- Protects the tail of a quadcopter's floor in crashes, guides the battery plug out and seats the video transmitter.
- Datum: craft's centre, x left, y rearward, z up from the floor, mm.
- Floor half width 15.2 up to y 52, then narrowing to 13.7. It ends at y 65.
- It is lowered over two round posts, 3.5 diameter, at (±11, 57).
- Transmitter: M2 screws from below on a 20 or 25.5 square centred on y 38. It rests on spacers 3.5 across and 5 high.
- Battery plug, 10.2 x 5.2, slides along the floor on the centreline.
- Propeller discs come within 17.8 of the centreline at y 62.2, and need 1.5 of air.
- An antenna holder begins at z 15.2.
- Outdoors, with vibration. 400 a year.

Rails, sleeves and a tunnel in one low piece suit sintered PA12, which needs no mould.

The outer wall is 15.7 mm in half width and ends at y = 67. It stands 2 mm behind the floor's end, so it takes the knock first, and still leaves 2.1 mm to the propellers. It is 6.6 mm high. The transmitter's underside lies at 7 mm, on 2 mm sills and 5 mm spacers, and so clears the wall.

The sills carry holes for both screw patterns. At the rear of the larger pattern the tray is cut back to 3.9 mm round the spacers.

Between the sills the floor stays bare, so the plug can slide. It leaves by a tunnel of 11 x 5.7 mm, with 0.8 mm of play across and 0.5 mm in height.

Bores of 3.9 mm slip over the posts, with a flared mouth below to find them. The posts hold the tray fore, aft and sideways, and the transmitter screws hold it down.

The model, in CadQuery:

```python
"""Tail tray. Bumper round the tail, guide of the battery lead, and seat of the video transmitter."""

import cadquery as cq

LEAD_IN = 0.4  # at the mouths of the sleeves
M2_CLEAR = 2.2
SPACER_D = 3.5
TAIL_POST = (11, 57)
POST_D = 3.5
SLEEVE_BORE = POST_D + 0.4
SMALL_STACK, LARGE_STACK = 20, 25.5
VTX_Y = 38  # units up to 33.5 mm square end ahead of the tail posts
SOFT_EDGE = 0.6
TRAY_HALF, TRAY_END, TRAY_H, TRAY_CORNER, TRAY_UNDERCUT = 15.7, 67, 6.6, 3, 1
TRAY_RIM, TRAY_DECK_H, TRAY_DECK_FRONT = 1.8, 5.6, 53
SEAM_Y, SEAM_DEPTH = 61.2, 0.4  # a vee down each side, ahead of the corner
TRAY_RAIL_FRONT, TRAY_FRONT, SILL_INNER, SILL_H = 41, 22.5, 7.3, 2  # two sills carry the transmitter's spacers
PLUG_W, PLUG_H, PLUG_WALL = 11, 5.7, 1.1  # an XT30 plug, 10.2 x 5.2, slides on the floor between the sills and through this tunnel
SPACER_RELIEF_D = SPACER_D + 0.4  # for spacers on the larger pattern; leaves 1 mm of rail
TRAY_INNER, TRAY_WELL_END, PLUG_HOOD = TRAY_HALF - TRAY_RIM, TRAY_END - 2 * TRAY_RIM, PLUG_W / 2 + PLUG_WALL
TRAY_OUTLINE = [(TRAY_HALF, TRAY_RAIL_FRONT, 0), (TRAY_HALF, TRAY_END, TRAY_CORNER)]
TRAY_WELL = [(TRAY_INNER, TRAY_RAIL_FRONT, 0), (TRAY_INNER, TRAY_WELL_END, 2), (PLUG_HOOD, TRAY_WELL_END, 0), (PLUG_HOOD, TRAY_DECK_FRONT, 0)]
TRAY_BAY = [(TRAY_INNER, TRAY_RAIL_FRONT, 0), (TRAY_INNER, TRAY_DECK_FRONT, 1)]
SILL_OUTLINE = [
    (SILL_INNER, TRAY_FRONT, 2), (TRAY_HALF - TRAY_UNDERCUT, TRAY_FRONT, 2), (TRAY_HALF - TRAY_UNDERCUT, TRAY_DECK_FRONT, 0),
    (PLUG_W / 2, TRAY_DECK_FRONT, 0), (SILL_INNER, 49, 0)]


def both_sides(half):
    """A whole outline from its half on +x."""
    return [*half, *((-x, y, r) for x, y, r in reversed(half) if x)]


def pair(at):
    """A place on the left side, and its twin on the right."""
    return [at, (-at[0], at[1])]


def square(side, y=0):
    """The four holes of a square pattern on the centreline."""
    return [(sx * side / 2, y + sy * side / 2) for sy in (-1, 1) for sx in (1, -1)]


def rounded(corners):
    """A face through corners (x, y, radius)."""
    sketch = cq.Sketch().polygon([c[:2] for c in [*corners, corners[0]]])
    for x, y, radius in corners:
        if radius:
            sketch = sketch.vertices(cq.selectors.NearestToPointSelector((x, y, 0))).fillet(radius).reset()
    return sketch


VTX_HOLES = square(SMALL_STACK, VTX_Y) + square(LARGE_STACK, VTX_Y)


def post_bore(diameter, length):
    """The bore of a sleeve that slides down a post, with its lead-in."""
    r = diameter / 2
    return (
        cq.Workplane("XZ")
        .polyline([(0, 0), (r + LEAD_IN, 0), (r, LEAD_IN), (r, length), (0, length)])
        .close()
        .revolve(360, (0, 0, 0), (0, 1, 0))
    )


tray = (
    cq.Workplane("XY")
    .placeSketch(rounded(both_sides(TRAY_OUTLINE)))
    .extrude(TRAY_H)
    .faces("<Z").edges("not <Y").chamfer(SILL_H, TRAY_UNDERCUT)
    .faces(">Z").edges("not <Y").fillet(SOFT_EDGE)
)

well = (
    cq.Workplane("XY", origin=(0, 0, TRAY_DECK_H))
    .placeSketch(rounded(both_sides(TRAY_WELL)))
    .extrude(TRAY_H)
)
bay = cq.Workplane("XY").placeSketch(rounded(both_sides(TRAY_BAY))).extrude(TRAY_H)
seams = (
    cq.Workplane("XY")
    .pushPoints(pair((TRAY_HALF, SEAM_Y)))
    .polygon(4, 2 * SEAM_DEPTH)
    .extrude(TRAY_H)
)
tray = tray.cut(well).cut(bay).cut(seams)

sill = cq.Workplane("XY").placeSketch(rounded(SILL_OUTLINE)).extrude(SILL_H)
tray = tray.union(sill).union(sill.mirror("YZ"))

tunnel = (
    cq.Workplane("XY")
    .box(PLUG_W, TRAY_END - TRAY_DECK_FRONT, PLUG_H, centered=(True, False, False))
    .translate((0, TRAY_DECK_FRONT, 0))
)
spacer_reliefs = (
    cq.Workplane("XY", origin=(0, 0, SILL_H))
    .pushPoints(square(LARGE_STACK, VTX_Y)[2:])
    .circle(SPACER_RELIEF_D / 2)
    .extrude(TRAY_H)
)
vtx_holes = cq.Workplane("XY").pushPoints(VTX_HOLES).circle(M2_CLEAR / 2).extrude(SILL_H)
tray = tray.cut(tunnel).cut(spacer_reliefs).cut(vtx_holes)

for x, y in pair(TAIL_POST):
    tray = tray.cut(post_bore(SLEEVE_BORE, TRAY_H).translate((x, y, 0)))

result = tray
```
